Grippers are screwed to this piece at the end of a robot arm that lifts 10 kg. It also closes the last housing.

Datum: the housing's seat face, with the tool face 13 mm in front of it.

- Tool side to ISO 9409-1-50-4-M6: rim 63 h8, recess 31.5 H7; on a 50 mm circle, four M6 threads 10 mm deep and, at 45° between them, four 6 mm holes 6.5 mm deep.
- Housing: bore 44 mm, free for 6 mm behind the seat; recess 63.2 mm across round the seat; four M3 threads, 11.5 mm deep, on a 50 mm circle in line with the 6 mm holes.
- A 3 mm dowel stands 4 mm out of the seat at 28.5 mm radius, 10° from an M6 thread. Bore and dowel are cut in different set-ups.
- Loads: 36 N m about the axis; 270 N sideways, 100 mm beyond the tool face.
- IP67. Tools are changed often.
- 2,000 a year.

The faces that matter are round and concentric, so the piece is turned from 6061-T6 and then drilled and milled. Hard anodising protects the face against tool changes.

A 43.96 mm spigot, 4 mm long, centres it in the housing. An O-ring groove in the spigot keeps out water, which may come through the M6 holes, as their tap drill runs through to the back.

The M3 screws lie under the standard's 6 mm holes. These are bored 9.5 mm deep, so the 3 mm heads leave exactly 6.5 mm free. The sideways load loads the worst screw with about 330 N.

The dowel enters a slot, 3.04 mm wide and 3.5 mm long along the radius. A round hole would fight the spigot if the two set-ups differ. The slot only fixes the angle and takes the torque: 36/0.0285 = 1.3 kN at most.

The part in FreeCAD (millimetres):

```python
"""Tool flange. ISO 9409-1-50-4-M6.

z runs toward the tool, from the seat of the last joint's gear: the housing's seat face lies at z = 49.5, the tool face at 62.5.
"""

import math

import FreeCAD as App
import Part
from FreeCAD import Vector

FLANGE_REACH = 160  # J5 to the tool face
J6_SEAT = 97.5  # below J5
TAP_DRILL = {2: 1.6, 2.5: 2.05, 3: 2.5, 4: 3.3, 5: 4.2, 6: 5}
CLEARANCE = {2: 2.4, 2.5: 2.9, 3: 3.4, 4: 4.5, 5: 5.5, 6: 6.6, 8: 9}
LEAD_IN = 0.5  # chamfer on pilots, seats and shaft ends
PILOT_PLAY = 0.04  # off the spigot's diameter


class Bolts:
    """A circle of socket screws: thread, length, number of places, circle and the angle of the first."""

    def __init__(self, m, length, count, circle, start=0):
        self.m = m
        self.length = length
        self.points = [polar(circle / 2, start + 360 * k / count) for k in range(count)]


def polar(radius, angle):
    return radius * math.cos(math.radians(angle)), radius * math.sin(math.radians(angle))


O_RING_GROOVE = 1.2
DOWEL_D = 3
HAND_BORE = 44
TOOL_D, TOOL_RECESS, TOOL_RECESS_DEPTH = 63, 31.5, 6  # ISO 9409-1-50-4-M6
TOOL_FACE, TOOL_BACK = FLANGE_REACH - J6_SEAT, 49.5
TOOL_THREADS = Bolts(6, 10, 4, 50, 0)
TOOL_SPIGOT = 4
TOOL_HOLES, TOOL_HOLE_D, TOOL_HOLE_DEPTH = Bolts(3, 14, 4, 50, 45), 6, 6.5  # the flange's own screws lie beneath these holes
TOOL_DOWEL_ANGLE = 10
TOOL_DOWEL = polar(28.5, TOOL_DOWEL_ANGLE)  # clocks the flange on its housing and takes J6's torque
TOOL_SLOT, TOOL_SLOT_DEPTH = (3.5, DOWEL_D + PILOT_PLAY), 4.5  # for that dowel, along the radius, so that the spigot alone centres the flange


def disc(diameter, low, high, at=(0, 0)):
    """A plain disc between two heights."""
    return Part.makeCylinder(diameter / 2, high - low, Vector(*at, low))


def ring(inside, outside, low, high):
    """A plain ring between two diameters and two heights."""
    return disc(outside, low, high).cut(disc(inside, low, high))


def slot(length, width, depth):
    """A slot along x, centred on the origin, its length measured over the round ends."""
    r = width / 2
    x = length / 2 - r
    outline = Part.Wire([
        Part.LineSegment(Vector(-x, -r, 0), Vector(x, -r, 0)).toShape(),
        Part.Arc(Vector(x, -r, 0), Vector(x + r, 0, 0), Vector(x, r, 0)).toShape(),
        Part.LineSegment(Vector(x, r, 0), Vector(-x, r, 0)).toShape(),
        Part.Arc(Vector(-x, r, 0), Vector(-x - r, 0, 0), Vector(-x, -r, 0)).toShape(),
    ])
    return Part.Face(outline).extrude(Vector(0, 0, depth))


TOOL_SEAT = TOOL_FACE - TOOL_HOLE_DEPTH - TOOL_HOLES.m
TOOL_GROOVE = (HAND_BORE - 2 * O_RING_GROOVE, TOOL_BACK - 3, TOOL_BACK - 1)  # floor's diameter, from, to

# From the back: outside, then the recess in the face.
r, spigot, back = TOOL_D / 2 - 0.01, (HAND_BORE - PILOT_PLAY) / 2, TOOL_BACK - TOOL_SPIGOT
part = Part.makeCone(spigot - 0.3, spigot, 0.3, Vector(0, 0, back)).multiFuse([
    disc(2 * spigot, back + 0.3, TOOL_BACK),
    disc(2 * r, TOOL_BACK, TOOL_FACE - LEAD_IN),
    Part.makeCone(r, r - LEAD_IN, LEAD_IN, Vector(0, 0, TOOL_FACE - LEAD_IN)),
]).removeSplitter()
part = part.cut(disc(TOOL_RECESS, TOOL_FACE - TOOL_RECESS_DEPTH, TOOL_FACE))
part = part.cut(Part.makeCone(TOOL_RECESS / 2, TOOL_RECESS / 2 + LEAD_IN, LEAD_IN, Vector(0, 0, TOOL_FACE - LEAD_IN)))

part = part.cut(ring(TOOL_GROOVE[0], HAND_BORE + 2, *TOOL_GROOVE[1:]))

for p in TOOL_THREADS.points:
    part = part.cut(disc(TAP_DRILL[TOOL_THREADS.m], TOOL_BACK, TOOL_FACE, p))
    part = part.cut(disc(TOOL_THREADS.m, TOOL_FACE - TOOL_THREADS.length, TOOL_FACE, p))

for p in TOOL_HOLES.points:
    part = part.cut(disc(CLEARANCE[TOOL_HOLES.m], TOOL_BACK, TOOL_FACE, p))
    part = part.cut(disc(TOOL_HOLE_D, TOOL_SEAT, TOOL_FACE, p))

dowel_slot = slot(*TOOL_SLOT, TOOL_SLOT_DEPTH)
dowel_slot.Placement = App.Placement(Vector(*TOOL_DOWEL, TOOL_BACK), App.Rotation(Vector(0, 0, 1), TOOL_DOWEL_ANGLE))
part = part.cut(dowel_slot)

result = part.removeSplitter()
Part.show(result)
```
